Job: hold a small worm gearmotor upright on a robot's 15 mm plywood ledge, with its shaft horizontal. One a year.

Interfaces, in mm, from the point on the ledge below the shaft, at the motor's face:
- Shaft axis 20 up. Round it, a boss 8 across and 1 high.
- Gearbox 46 wide and 32 high, reaching 15 to one side of the shaft and 31 to the other. Four M3 threads lie 9 and 24 to those sides, 9 above and below the shaft.
- Behind the face the gearbox takes 22 of the ledge's 23. The motor's can, beyond the gearbox's long side and to the right as seen from the drum, reaches 24.7 back. It overhangs the ledge's edge by 1.7, and lies 3.8 above the ledge.
- In front, a drum 34 across turns on the shaft, from 5 to 23. Its far end, 5 across, turns in a bush of 5.3 bore in a wall 27 in front, in line with the shaft.
- The drum's cord pulls upward, 8 to 15 in front of the face, with 118 N when the motor stalls at 1.3 N m.

The cord tries to lift the bracket off the ledge, so the place of the foot's screws matters most. They sit 12 mm in front of the motor's face, within the 8 to 15 mm where the cord pulls, so the pull runs almost straight into them and hardly tips the foot. The bush at the drum's far end has 0.15 mm of play all round, so it takes a share of the pull only once the shaft has tipped that far.

That puts the foot under the drum. It is 2 mm thick, and the drum's edge turns 3 mm above the ledge, so 1 mm stays free. The screw heads wouldn't fit there, so they lie 22 mm to each side, outside the drum's 17 mm radius.

A plain angle does all this: 2 mm 5052-H32 sheet, laser-cut, bent once at 2 mm inside radius, and painted. The alloy bends cold without cracking. The leg is 58 wide and 36 high, level with the gearbox's top, with 4 mm corners. An 8.2 mm hole centres the motor's boss.

The model, in FreeCAD:

```python
"""Winch bracket. The foot lies under the drum, with its screws in the plane of the cord."""

import math

import FreeCAD as App
import Part
from FreeCAD import Vector

CLEAR_3 = 3.4
SHEET_T = 2
BEND_R = 2
WINCH_BOSS_HOLE = 8.2
WORM_BOX = (46, 32, 22)
WINCH_SCREWS = [(x, y) for x in (-9, 24) for y in (-9, 9)]  # M3 on 33 x 18
HOOK_WINCH_H = 20
WINCH_FOOT_W, WINCH_FOOT_OFF, WINCH_FOOT_L, WINCH_CORNER_R = 58, -2, 22, 4
WINCH_FOOT_SCREWS = [(x, 12) for x in (-22, 22)]


def angle(width, foot, height, t):
    """A bent angle: the leg stands on y = 0 to t, the foot lies toward +y."""
    x = -width / 2
    c = BEND_R + t  # centre of the bend, in y and z
    inner = c - BEND_R * math.sqrt(0.5)
    outer = c - (BEND_R + t) * math.sqrt(0.5)
    section = Part.Wire([
        Part.makePolygon([Vector(x, c, 0), Vector(x, foot, 0), Vector(x, foot, t), Vector(x, c, t)]),
        Part.Arc(Vector(x, c, t), Vector(x, inner, inner), Vector(x, t, c)).toShape(),
        Part.makePolygon([Vector(x, t, c), Vector(x, t, height), Vector(x, 0, height), Vector(x, 0, c)]),
        Part.Arc(Vector(x, 0, c), Vector(x, outer, outer), Vector(x, c, 0)).toShape(),
    ])
    return Part.Face(section).extrude(Vector(width, 0, 0))


height = HOOK_WINCH_H + WORM_BOX[1] / 2
bracket = angle(WINCH_FOOT_W, WINCH_FOOT_L, height, SHEET_T)
bracket = bracket.translated(Vector(WINCH_FOOT_OFF, 0, 0))
corners = [e for e in bracket.Edges
           if abs(e.CenterOfMass.z - height) < 1e-4 and abs(e.Length - SHEET_T) < 1e-4]
bracket = bracket.makeFillet(WINCH_CORNER_R, corners)

holes = [Part.makeCylinder(WINCH_BOSS_HOLE / 2, SHEET_T + 2, Vector(0, -1, HOOK_WINCH_H), Vector(0, 1, 0))]
for x, z in WINCH_SCREWS:
    holes.append(Part.makeCylinder(CLEAR_3 / 2, SHEET_T + 2, Vector(-x, -1, HOOK_WINCH_H + z), Vector(0, 1, 0)))
for x, y in WINCH_FOOT_SCREWS:
    holes.append(Part.makeCylinder(CLEAR_3 / 2, SHEET_T + 2, Vector(x, y, -1)))

result = bracket.cut(holes)
Part.show(result)
```
